Over each rear wheel of a drilling rig, a motor and pump of 500 kg stand on a shelf that also roofs the wheel well. From the well's inner front corner, x runs outward and y to the rear: a 20 mm wall carries the inner edge from y = 0 to 1,452 mm, and another the rear edge, at y = 1,452 to 1,472 mm, as far out as x = 920 mm. The motor's four M16 screws stand at x = 302 and 658 mm, y = 701.5 and 1,012.5 mm; a hood post at the outer front corner begins at x = 936 mm. The screws must go in from above; 40 shelves a year.

The wheel needs the space below, so nothing can prop the outer edge. The plate is welded along two edges and reaches out over the tyre. Even if the inner wall carried everything, 4.9 kN at the motor's centre, 460 out from that wall, would give 2.3 kNm. Across 1,472 of 20 mm plate that is 23 MPa, which leaves plenty for potholes. A thinner plate would be strong enough, but the screws need thread.

That is the second reason for 20 mm: the four M16 holes are tapped right through, so nobody has to hold a nut above a muddy tyre.

The outline is a plain rectangle, 920 × 1,472. It covers both walls to their outer faces and stops 16 short of the hood post. I cut it from S355 plate, then drill and tap it before welding.

The part in build123d (millimetres):

```python
"""Well roof. Here x counts from the rig's middle line and y from its front axle, so the well's inner front corner lies at x = 450, y = 3408; z = 0 is halfway through the plate."""

import functools
import math
from collections import namedtuple
from build123d import *

Z = Vector(0, 0, 1)
BOTH = (1, -1)
S355 = "structural steel S355"
GREY = "#63666a paint"
Section = namedtuple("Section", "w h wall")
FINE_PITCH = {18: 1.5, 27: 2}  # ISO 9974 ports
PITCH = {3: 0.5, 5: 0.8, 6: 1, 8: 1.25, 10: 1.5, 12: 1.75, 16: 2, 20: 2.5, 24: 3, **FINE_PITCH}
DECK_T = 20
FRAME_RAIL, FRAME_RAIL_X = Section(220, 450, 25), 360
WAIST = FRAME_RAIL_X + FRAME_RAIL.w / 2
HOOD_FRONT = 3400
WELL_REAR = 4860
HOOD_WALL_T = 8
SHELF_T = 20
PACK_X = 930
MOTOR_Y = 3960
pieces = {}


def title(make):
    """A piece's name: make_boom_tube gives "Boom tube"."""
    return make.__name__.removeprefix("make_").replace("_", " ").capitalize()


def listed(**entry):
    def enter(make):
        pieces[title(make)] = entry if "bought" in entry else {"folder": make.__name__.removeprefix("make_"), **entry}
        return functools.cache(make)

    return enter


def made(material, finish, **more):
    return listed(material=material, finish=finish, **more)


def thread(d, start, way, length, male=False, pitch=None):
    return {"male": male, "d": d, "pitch": pitch or PITCH[d], "from": list(start), "to": list(Vector(start) + way * length)}


def grid(length, width):
    return [(i * length / 2, j * width / 2) for i in BOTH for j in BOTH]


def holes(spots, d):
    return [(x, y, d) for x, y in spots]


def box(x0, x1, y0, y1, r=0):
    return [(x0, y0, r), (x1, y0, r), (x1, y1, r), (x0, y1, r)]


Eye = namedtuple("Eye", "x y r")


def course(corners, closed=True):
    """Lines and arcs through corners: (x, y), (x, y, fillet radius), or an Eye that is passed anticlockwise."""
    rounds = []
    for k, corner in enumerate(corners):
        here, r = Vector(corner[:2]), corner[2] if len(corner) > 2 else 0
        if r and not isinstance(corner, Eye):
            back, ahead = ((Vector(corners[n % len(corners)][:2]) - here).normalized() for n in (k - 1, k + 1))
            here += (back + ahead).normalized() * r / math.sqrt((1 - back.dot(ahead)) / 2)
            r = math.copysign(r, ahead.cross(back).Z)
        rounds.append((here, r))
    runs = []
    for (a, ra), (b, rb) in zip(rounds, rounds[1:] + rounds[:closed]):
        way = (b - a).normalized().rotate(Axis.Z, math.degrees(math.asin((ra - rb) / (b - a).length)))
        runs.append((a + way.cross(Z) * ra, b + way.cross(Z) * rb, way, rb))
    edges = []
    for (start, end, way, r), following in zip(runs, runs[1:] + runs[:1]):
        edges.append(Edge.make_line(start, end))
        if r:
            edges.append(Edge.make_tangent_arc(end, way, following[0]))
    return edges


def outline(corners):
    face = Face(Wire(course(corners)))
    return face if face.normal_at().Z > 0 else -face


def plate(t, corners, bores=(), windows=()):
    """A flat piece about z = 0: its outline (or a disc's diameter), round holes (x, y, d) and windows."""
    with BuildPart() as part:
        with BuildSketch(Plane.XY.offset(-t / 2)):
            if isinstance(corners, list):
                add(outline(corners))
            else:
                Circle(corners / 2)
            for size in {d for _, _, d in bores}:
                with Locations([(x, y) for x, y, d in bores if d == size]):
                    Circle(size / 2, mode=Mode.SUBTRACT)
            if windows:
                add([outline(window) for window in windows], mode=Mode.SUBTRACT)
        extrude(amount=t)
    return part.part


def tapped_through(t, spots, d):
    return [thread(d, (x, y, t / 2), -Z, t) for x, y in spots]


def shifted(spots, x=0, y=0):
    return [(x + u, y + v) for u, v in spots]


MOTOR_BOLTS = shifted(grid(356, 311), y=305)  # IEC 225M, from the flange
WELL_FRONT, SHELF_OUT = HOOD_FRONT + HOOD_WALL_T, 1370
SHELF_BOLTS = shifted(MOTOR_BOLTS, PACK_X, MOTOR_Y)


@made(S355, GREY, threads=tapped_through(SHELF_T, SHELF_BOLTS, 16))
def make_well_roof():
    return plate(SHELF_T, box(WAIST - DECK_T, SHELF_OUT, WELL_FRONT, WELL_REAR + DECK_T), holes(SHELF_BOLTS, 16))


result = make_well_roof()
```
